The outer link of a prosthetic thumb presses objects against the index finger, and its cord ends inside it. Datum: the end joint's axis; forward to the tip, pressing side down.
- Joint: a tongue 9.2 mm wide, 3.5 in radius, on a 2.5 × 14 mm pin; bends 0 to 46° and must stop firmly when straight.
- A torsion spring of 0.6 mm wire round the pin has one straight leg in this part, 2.9 above the axis and 0.7 left of centre, seen looking forward; it ends 8 mm ahead.
- Two strands of 0.8 mm cord enter 1.65 below the axis, 2 mm left of centre, over a radius of at least 3 mm. Each pulls up to 46 N.
- They end under two clamps of 4.5 mm diameter, 9 and 14.5 mm ahead. The clamps' M2 screws come from below into a steel plate, 10.5 × 5 × 3.04 mm, whose underside lies 2.2 below the axis. Clinics must reach them.
- A soft grip covers the pressing side and the end, with a slot 2.8 mm wide under the clamps' screws; a trim goes on the back.
- The trim of the link behind has a tab that needs room in this link's back: 5.3 mm wide at the axis, 3 mm at its end, 2.2 mm ahead.
- Pinch: 13 N. Length from the axis: 30 mm.
- 100 a year.

Most of this link is a housing for the cord's end, with the grip wrapped round it. It is printed in PA12, and the pin's seat is reamed.

The steel plate drops into a pocket, 5.4 mm wide, from below. The clamps' pull presses it on the cord and not out of the nylon, so glue is enough to keep it there. Holes above it give the screws' ends room. The clamps themselves lie in a slot, 6.4 mm wide and open downward, which a screwdriver reaches straight from below.

Round the slot the nylon forms a core that narrows downward, 9.5 mm wide at the rubber's seam and ending 18.8 mm ahead, for the rubber to hold. The rubber's seam runs 1 mm below the axis and rises over the last 5 mm, so that it caps the tip.

The core ends 3.6 mm below the axis. Its walls beside the slot taper from 1.2 mm at the plate to 0.7 mm there; carried on, they would run out to a bare edge at 4.3 mm, too thin to print. The grip's hollow must end at 3.6 mm too, not at 6.1 mm, except round the clamps' screws: this is asked of the grip's designer.

The screws' holes end 0.3 mm above the plate, which leaves 0.75 mm of nylon between the rear one and the spring leg's hole above it; holes that end 1 mm above the plate would leave only 0.05 mm. The 4 mm screws reach at most 0.2 mm beyond the plate.

Two cheeks take the pin. Above the axis the end is square: a pinch pushes the link back onto this stop, so the cord's short lever doesn't have to hold it.

CAD program (FreeCAD, mm):

```python
"""Thumb tip. From the end joint's axis X runs forward, Y to the left and Z up.

A bollard is a clamp of the cord, which is the tendon.
"""

import math
import FreeCAD as App
import Part
from FreeCAD import Vector

PLAY = 0.3  # between printed faces that move
BOND = 0.08  # glue line
CLEAR = {1.6: 1.8, 2: 2.4, 3: 3.4}

# the thumb's end joint
BARREL, FORK, CHEEK = 3.5, 4.9, 7
PIN_D = 2.5
FLEX = 46
SPRING_Y, WIRE, COIL, TURNS = -0.9, 0.6, 5.8, 5
TENDON, TENDON_LIP, LANE = 1.65, 3, 2
GAP = 14

LEAD_IN = 0.3  # pin seats and bores are reamed
SPRING_LEG, LEG_PLAY, COIL_GAP = 8, 0.6, 0.05
TENDON_D = 0.8
CHANNEL_D = 2
PAD_SEAM, PAD_CAP = 1, 5  # the grip pads begin this far under the joint axes, and rise over this length to cap the tips
KEEL = [(6.3, 0), (4.9, -3.6)]  # half section of the rigid core inside a pad; further down, the walls beside the thumb's clamps would be too thin to print
NOTCH = (2.2 - 0.2, 1) if False else (2.2, 1)
CLAMP_X, THUMB_CLAMP_Z, CLAMP_POCKET, CLAMP_SCREW = (9, 14.5), -2.2, 6.4, (2, 4)
ANCHOR = (5, 3.04)
ANCHOR_PLAY = 0.2
SCREW_ROOM = 0.3  # beyond the anchor plate; the spring leg's hole lies close above
KEEL_END = 18.8  # of a tip's core
PLATE_SUNK = 0.65
PLATE_TAB = (3.2, 3.2, 1.5)
PLATE_REACH = 9.6
PLATE_SIZE = 0.9
THUMB_TIP = 30
THUMB_TIP_ROWS = [(-0.15, 6.6, 6.3, 5.8), (0.12, 6.8, 5.9, 7.2), (0.45, 7.4, 4.4, 10), (0.72, 6.8, 3, 9), (0.89, 5.2, 1.8, 6.7), (0.97, 3.2, 0.5, 4.2), (1, 1, -1, 2.4)]
PAD = 0.8
NOTCHES = ((-2.4, 0), (-9, -4.2))


def tan(degrees):
    return math.tan(math.radians(degrees))


def polar(radius, degrees):
    return Vector(radius * math.cos(math.radians(degrees)), 0, radius * math.sin(math.radians(degrees)))


def block(x0, x1, y0, y1, z0, z1):
    return Part.makeBox(abs(x1 - x0), abs(y1 - y0), abs(z1 - z0), Vector(min(x0, x1), min(y0, y1), min(z0, z1)))


def rod(a, b, d, d_end=None):
    """A cylinder, or a cone, from a to b."""
    a, run = Vector(*a), Vector(*b) - Vector(*a)
    if d_end:
        return Part.makeCone(d / 2, d_end / 2, run.Length, a, run)
    return Part.makeCylinder(d / 2, run.Length, a, run)


def barrel(radius, y0, y1):
    return rod((0, y0, 0), (0, y1, 0), 2 * radius)


def prism(axis, outline, a, b):
    """An outline in the two other coordinates, drawn out along that axis from a to b."""
    k = "xyz".index(axis)
    points = [Vector(*p[:k], a, *p[k:]) for p in outline]
    run = [0, 0, 0]
    run[k] = b - a
    return Part.Face(Part.makePolygon(points + points[:1])).extrude(Vector(*run))


def running_total(steps):
    run = [0]
    for step in steps:
        run.append(run[-1] + step)
    return run


def even(rows, count):
    """Rows at even steps, on curves that pass through the given ones and never overshoot them."""
    steps = [math.hypot(b[0] - a[0], max(abs(v - u) for u, v in zip(a[1:5], b[1:5]))) for a, b in zip(rows, rows[1:])]
    rates = [[(v - u) / h for u, v in zip(a, b)] for a, b, h in zip(rows, rows[1:], steps)]
    slopes = [rates[0], *([2 * p * q / (p + q) if p * q > 0 else 0 for p, q in zip(a, b)] for a, b in zip(rates, rates[1:])), rates[-1]]
    run, out = running_total(steps), []
    for i in range(count):
        s = i * run[-1] / (count - 1)
        k = sum(r <= s for r in run[1:-1])
        t, h = (s - run[k]) / steps[k], steps[k]
        out.append([(1 + 2 * t) * (1 - t) ** 2 * a + t * (1 - t) ** 2 * h * p + t * t * (3 - 2 * t) * b + t * t * (t - 1) * h * q
                    for a, b, p, q in zip(rows[k], rows[k + 1], slopes[k], slopes[k + 1])])
    return out


def spline(points, start, end):
    """A smooth cubic through points at parameters 0, 1, 2..., with the given derivatives at its ends."""
    n = len(points) - 1
    # second derivatives at the points, from a tridiagonal system
    diagonal = [2] + [4] * (n - 1) + [2]
    bends = [(points[1] - points[0] - start) * 6]
    bends += [(points[i - 1] - points[i] * 2 + points[i + 1]) * 6 for i in range(1, n)]
    bends.append((end - points[n] + points[n - 1]) * 6)
    for i in range(1, n + 1):
        factor = 1 / diagonal[i - 1]
        diagonal[i] -= factor
        bends[i] = bends[i] - bends[i - 1] * factor
    bends[n] = bends[n] * (1 / diagonal[n])
    for i in range(n - 1, -1, -1):
        bends[i] = (bends[i] - bends[i + 1]) * (1 / diagonal[i])
    poles = [points[0], points[0] + start * (1 / 3)]
    poles += [points[i] - bends[i] * (1 / 6) for i in range(1, n)]
    poles += [points[n] - end * (1 / 3), points[n]]
    curve = Part.BSplineCurve()
    curve.buildFromPolesMultsKnots(poles, [4] + [1] * (n - 1) + [4], [float(i) for i in range(n + 1)], False, 3)
    return curve.toShape()


def section(x, y0, y1, z0, z1, above, below, mid):
    """The outline across X: two half superellipses that meet at height mid."""
    y, half, edges, spans = (y0 + y1) / 2, (y1 - y0) / 2, [], 8
    for high, power in ((z1 - mid, above), (z0 - mid, below)):
        turns = [k * math.pi / 200 for k in range(201)]
        fine = [Vector(x, y + half * math.copysign(abs(math.cos(t)) ** (2 / power), math.cos(t)), mid + high * round(math.sin(t), 9) ** (2 / power)) for t in turns]
        run = running_total([(b - a).Length for a, b in zip(fine, fine[1:])])
        points = [fine[0]]
        for k in range(1, spans):
            s = run[-1] * k / spans
            i = sum(r <= s for r in run[1:-1])
            points.append(fine[i] + (fine[i + 1] - fine[i]) * ((s - run[i]) / (run[i + 1] - run[i])))
        points.append(fine[-1])
        rise = Vector(0, 0, math.copysign(run[-1] / spans, high))
        edges.append(spline(points, rise, rise * -1))
    return Part.Wire(edges)


def body(rows, grow=0.0, count=7):
    """A smooth solid along X through rows (x, y0, y1, z0, z1, ...), larger all round by grow."""
    sections = [section(x, y0 - grow, y1 + grow, z0 - grow, z1 + grow, *rest) for x, y0, y1, z0, z1, *rest in even(rows, count)]
    return Part.makeLoft(sections, True, False, False, 8)


def segment_skin(grow=0.0):
    rows = [(t * THUMB_TIP, -w, w, -down, up, 2.4, 2.1, (up - down) / 2 + 0.08 * w) for t, w, up, down in THUMB_TIP_ROWS]
    return body(rows[:4], grow, 6) if grow else body(rows, count=14)


def both_sides(half):
    return half + [(x, -y) for x, y in reversed(half)]


def plate_zone(grow=0.0):
    """The plan of a joint plate, drawn up from just over the barrel: a point along the segment and two wings."""
    size = PLATE_SIZE
    reach, waist = PLATE_REACH * size, 3.3 * size
    half = [(reach + grow, 0.8 + grow), (reach - 1 + grow, 1.7 + grow), (0.6 * reach, waist + grow), (3.3 + grow, 5.3 * size + grow), (2 + grow, 6.8 * size + grow), (2 + grow, 12), (-1, 12)]
    gap = (CHEEK + 1) * tan(GAP / 2)
    return prism("z", [(x + gap, y) for x, y in both_sides(half)], BARREL + 0.1 - grow, 20)


def keel():
    """The rigid core that a grip pad wraps; it carries the tendon."""
    outline = [(y * PAD, z) for y, z in KEEL] + [(-y * PAD, z) for y, z in reversed(KEEL)]
    return prism("x", outline, BARREL + 1.6, KEEL_END)


def pad_zone():
    start, end = BARREL + 1.6, THUMB_TIP + 2
    cap = THUMB_TIP - PAD_CAP
    # the line at which a pad ends on the flanks
    seam = [(start, -PAD_SEAM), (cap, -PAD_SEAM), (end, end - cap - PAD_SEAM)]
    return prism("y", [*seam, (end, -15), (start, -15)], -15, 15)


def clamp_slot(width, height):
    (a, b), r, z = CLAMP_X, width / 2, THUMB_CLAMP_Z
    outline = Part.Wire([
        Part.LineSegment(Vector(a, -r, z), Vector(b, -r, z)).toShape(),
        Part.Arc(Vector(b, -r, z), Vector(b + r, 0, z), Vector(b, r, z)).toShape(),
        Part.LineSegment(Vector(b, r, z), Vector(a, r, z)).toShape(),
        Part.Arc(Vector(a, r, z), Vector(a - r, 0, z), Vector(a, -r, z)).toShape(),
    ])
    return Part.Face(outline).extrude(Vector(0, 0, height))


def spring_width():
    """From leg to leg."""
    return TURNS * (WIRE + COIL_GAP)


def leg_hole():
    """A slanted hole holds the spring's leg at its mouth and at its tip."""
    mouth = math.sqrt((BARREL + 0.2) ** 2 - ((COIL - WIRE) / 2) ** 2)
    ends = [(x, SPRING_Y + spring_width() / 2, COIL / 2 + LEG_PLAY * (0.5 - (x - mouth) / (SPRING_LEG - mouth))) for x in (-0.5, SPRING_LEG + 1)]
    return rod(*ends, WIRE + LEG_PLAY)


def fold():
    """All that lies beyond a segment's end: a backstop above the axis, a slope below it that lets the joint close."""
    return prism("y", [(0, 0), (0, 25), (-30, 25), (-30, -25), (25 * tan(FLEX / 2), -25)], -25, 25)


def cheeks():
    return [barrel(BARREL, side * FORK, side * CHEEK) for side in (1, -1)]


def fork_cuts():
    """Room for the tongue, the pin's seat with its lead-in, and the hole for the spring's leg. The seat goes through, so that the pin can be pressed out."""
    mouth = [(0, -(CHEEK + step), 0) for step in (-2 * LEAD_IN, LEAD_IN)]
    return [barrel(BARREL + PLAY, -FORK, FORK), barrel(PIN_D / 2, -15, 15), rod(*mouth, PIN_D - 2 * LEAD_IN, PIN_D + 4 * LEAD_IN), leg_hole()]


def side_notches():
    length, depth = NOTCH
    x, (_, half, up, down) = THUMB_TIP * 0.49, THUMB_TIP_ROWS[2]
    cuts = []
    for z0, z1 in NOTCHES:
        z = (z0 + z1) / 2
        flank = half * (1 - (abs(z) / ((up if z > 0 else down) + 1)) ** 2.4) ** (1 / 2.4)
        cuts += [block(x - length / 2, x + length / 2, side * (flank - depth), side * 15, z0, z1) for side in (1, -1)]
    return cuts


def channel():
    """The tendon's way through a segment, on to the first bollard: its floor falls away in an arc at the mouth."""
    y = LANE - CHANNEL_D / 2
    depth = TENDON + TENDON_D / 2 + TENDON_LIP
    # centres of the arcs that carry the tendon
    start = Vector(max(depth * tan(FLEX / 2), BARREL + 1.5), y, -depth)
    end = Vector(CLAMP_X[0], y, THUMB_CLAMP_Z - TENDON_D - TENDON_D / 2 - TENDON_LIP)
    run = end - start
    top = 90 + math.degrees(math.atan2(run.z, run.x))
    first = [start + polar(TENDON_LIP, angle) for angle in (170, 140, top)]
    floor = [first[-1], end + polar(TENDON_LIP, top)]
    last, up = floor[1].x + 1, Vector(0, 0, CHANNEL_D)
    rest = Part.makePolygon([
        floor[0], floor[1], Vector(last, y, floor[1].z), Vector(last, y, floor[1].z + CHANNEL_D), floor[1] + up, floor[0] + up,
        Vector(-1, y, floor[0].z + CHANNEL_D), Vector(-1, y, first[0].z), first[0],
    ])
    outline = Part.Wire([Part.Arc(*first).toShape(), *rest.Edges])
    return Part.Face(outline).extrude(Vector(0, CHANNEL_D, 0))


piece = segment_skin()

# seat of the joint plate
piece = piece.cut(plate_zone(0.2).cut(segment_skin(-PLATE_SUNK - BOND)))

# room for the tab of the plate behind
tab, wide, narrow = PLATE_TAB
tab_room = prism("z", both_sides([(-1, wide + 1.2), (tab + 1, narrow + PLAY)]), 0, 20)
piece = piece.cut(tab_room.cut(segment_skin(-PLATE_SUNK - 0.5)))

piece = piece.cut(fold())

# the barrel shows as a flat disc
piece = piece.cut([barrel(BARREL + 0.3, side * CHEEK, side * 15) for side in (1, -1)])
piece = piece.fuse(cheeks()).removeSplitter()
piece = piece.cut(fork_cuts())

# pockets of the tendon's clamps and of their anchor plate, with room beyond the screws' ends
piece = piece.cut(clamp_slot(CLAMP_POCKET, -10))
piece = piece.cut(clamp_slot(ANCHOR[0] + 2 * ANCHOR_PLAY, ANCHOR[1]))
piece = piece.cut([rod((x, 0, THUMB_CLAMP_Z), (x, 0, THUMB_CLAMP_Z + ANCHOR[1] + SCREW_ROOM), CLEAR[CLAMP_SCREW[0]]) for x in CLAMP_X])

piece = piece.cut(pad_zone().cut(keel()))
piece = piece.cut([channel(), *side_notches()])

result = piece.removeSplitter()
Part.show(result)
```
